A pinion on a gearhead's shaft drives a large table gear, and the tooth force of up to 2 kN is too much overhang for the gearhead. Support the pinion's upper end, and keep fingers out of the mesh from the sides.

Heights are from the tilt axis, radii from the table's axis. The pinion is 40 mm across its tips and stands at radius 138; its upper bearing, a 6805 (25 × 37 × 7), lies from 76 to 83. The gear is 244 mm across, begins at 50 and ends, with its cover, at 73.5. You stand on a fixed shelf at height 35. It has M6 threads 35 mm to each side of the pinion's plane at 135 mm from the table's axis, and 6 mm dowels 31 mm to each side at 148. Two of the motor's screws have their heads on it, 13 mm across and up to height 43, 42.4 mm to each side at 115.6.

Posts sweep past at radius 114, and a skirt turns at radius 162.7. Clamping bolts hang down to about height 95. Spatter falls from above. 150 a year.

The support has to stand between the sweeping posts and the skirt, so it is a small bridge over the pinion. Its front is at 116.5, 2.5 mm from the posts, and its back is curved to radius 160, 2.7 mm from the skirt.

Two legs, 22 mm wide with 44 mm between them, stand on the shelf. They also close the way to the mesh from the sides: from height 48 up their fronts follow radius 124, 2 mm from the gear's tips and 2.5 mm at the outer corners. Straight fronts at 126 would leave 6 mm at the inner edges and 11.5 mm at the outer ones, so the turning gear could draw a fingertip in. Below 48 the fronts do stand straight at 126, 3.9 mm behind the motor's screw heads.

In front of the legs 15 mm is open between the shelf and the gear. The bridge can't close that, since it comes down from above when the gear is already on. So I ask the shelf's designer for a U of 12 mm plate, 68 mm wide, screwed to the shelf before the gear goes on. It reaches from 100 to 125.5, just short of the legs, and its 44 mm gap is open towards them from 116 on. It passes between the motor's screw heads with 1.9 mm at each side and leaves 3 mm under the gear. Two M5 × 12 cap screws, sunk 6 mm, hold it; their threads in the shelf are at 108, 25 mm to each side. Without the U a finger can still reach the mesh under the gear, so the table must not be driven until it is on.

The bridge is 11 mm thick and ends at 87, below the clamping bolts. The bearing presses into a 36.98 mm seat from below. A 1 mm recess above it keeps the inner ring from rubbing.

Two dowels fix the bearing's place over the gearhead, so the fitter has nothing to align. Two long M6 screws with sunk heads hold it down. I mill it from one block of S235, since a welded bridge would have to be machined afterwards anyway.

CAD program (build123d, mm):

```python
"""Pinion hood."""

import math
from build123d import *

def tan(degrees):
    return math.tan(math.radians(degrees))


def mirrored(x, *rest):
    return [(-x, *rest), (x, *rest)]


DOWN = (Align.CENTER, Align.CENTER, Align.MAX)
CLEAR = {3: 3.4, 4: 4.5, 5: 5.5, 6: 6.6, 8: 9, 10: 11, 12: 13.5}  # ISO 273 clearance holes
REAM_STOCK = 0.2  # a reamed hole is drilled so much smaller
MODULE = 2
GEAR_TEETH = 120
PINION_TEETH = 18
CENTRES = MODULE * (GEAR_TEETH + PINION_TEETH) / 2
PINION_LOW = 36
PINION_HUB_L = 12
PINION_T = 22
PINION_NECK_L = 6
STEADY_D = 37
STEADY_T = 7
STEADY_Z = PINION_LOW + PINION_HUB_L + PINION_T + PINION_NECK_L
MOTOR_FACE = 27
MOUNT_T = 8
MOUNT_TOP = MOTOR_FACE + MOUNT_T
DOWEL_D = 6
HOOD_W, HOOD_R, HOOD_FRONT, HOOD_LEG, HOOD_GAP, HOOD_TOP, HOOD_LIP, HOOD_SEAT = 88, 160, 116.5, 126, 44, 87, 33, STEADY_D - 0.02  # carries the pinion's bearing
HOOD_SCREWS = mirrored(35, 135)
HOOD_SINK = (11, 9)
HOOD_DOWELS = mirrored(31, 148)
HOOD_DOWEL_HOLE = 10
HOOD_RECESS = 1  # over the bearing's inner ring
HOOD_MESH_R, HOOD_STEP = 124, 48  # the legs' fronts keep fingers from the gear's tips; below the step they clear the motor's screws


def seat(origin, z, x=None):
    """A place at origin whose z axis points along z."""
    return Plane(origin=origin, x_dir=x, z_dir=z).location


def rounded(corners):
    """A polygon from (x, y) or (x, y, radius) corners."""
    with BuildSketch(mode=Mode.PRIVATE) as outline:
        add(Face(Wire.make_polygon([c[:2] for c in corners])))
        for x, y, radius in (c for c in corners if len(c) == 3):
            fillet(outline.vertices().sort_by_distance((x, y, 0))[0], radius)
    face = outline.sketch.face()
    return face if face.normal_at().Z > 0 else -face


def turned(profile):
    """The solid that (radius, z) corners sweep about z."""
    return Solid.revolve(Plane.XZ * rounded(profile), 360, Axis.Z)


def reamed(size, depth):
    """A blind reamed hole down from z = 0, with the rest of its drilled hole."""
    core = (size - REAM_STOCK) / 2
    return turned([(0, 0), (size / 2, 0), (size / 2, -depth), (core, -depth), (core, -depth - 1), (0, -depth - 1 - core / tan(59))])


def hood_outline():
    with BuildSketch(mode=Mode.PRIVATE) as outline:
        with Locations((0, HOOD_FRONT)):
            Rectangle(HOOD_W, HOOD_R, align=(Align.CENTER, Align.MIN))
        Circle(HOOD_R, mode=Mode.INTERSECT)
    return outline.sketch


r, floor = HOOD_SEAT / 2, STEADY_Z + STEADY_T
with BuildPart() as hood:  # a bridge inside the skirt; its legs stand at both sides of the pinion
    extrude(Pos(0, 0, MOUNT_TOP) * hood_outline(), amount=HOOD_TOP - MOUNT_TOP)
    with Locations((0, 0, STEADY_Z)):
        Cylinder(HOOD_MESH_R, HOOD_TOP, align=DOWN, mode=Mode.SUBTRACT)
        Box(HOOD_GAP, 2 * HOOD_R, HOOD_TOP, align=DOWN, mode=Mode.SUBTRACT)
    with Locations((0, 0, HOOD_STEP)):
        Box(HOOD_W, 2 * HOOD_LEG, HOOD_TOP, align=DOWN, mode=Mode.SUBTRACT)
    with Locations((0, CENTRES, 0)):
        add(turned([(0, STEADY_Z), (r + 0.5, STEADY_Z), (r, STEADY_Z + 0.5), (r, floor), (HOOD_LIP / 2, floor), (HOOD_LIP / 2, floor + HOOD_RECESS), (0, floor + HOOD_RECESS)]), mode=Mode.SUBTRACT)
    with Locations(*[(x, y, HOOD_TOP) for x, y in HOOD_SCREWS]):
        CounterBoreHole(CLEAR[6] / 2, HOOD_SINK[0] / 2, HOOD_SINK[1])
    with Locations(*[seat((x, y, MOUNT_TOP), (0, 0, -1)) for x, y in HOOD_DOWELS]):
        add(reamed(DOWEL_D + 0.02, HOOD_DOWEL_HOLE), mode=Mode.SUBTRACT)

result = hood.part
```
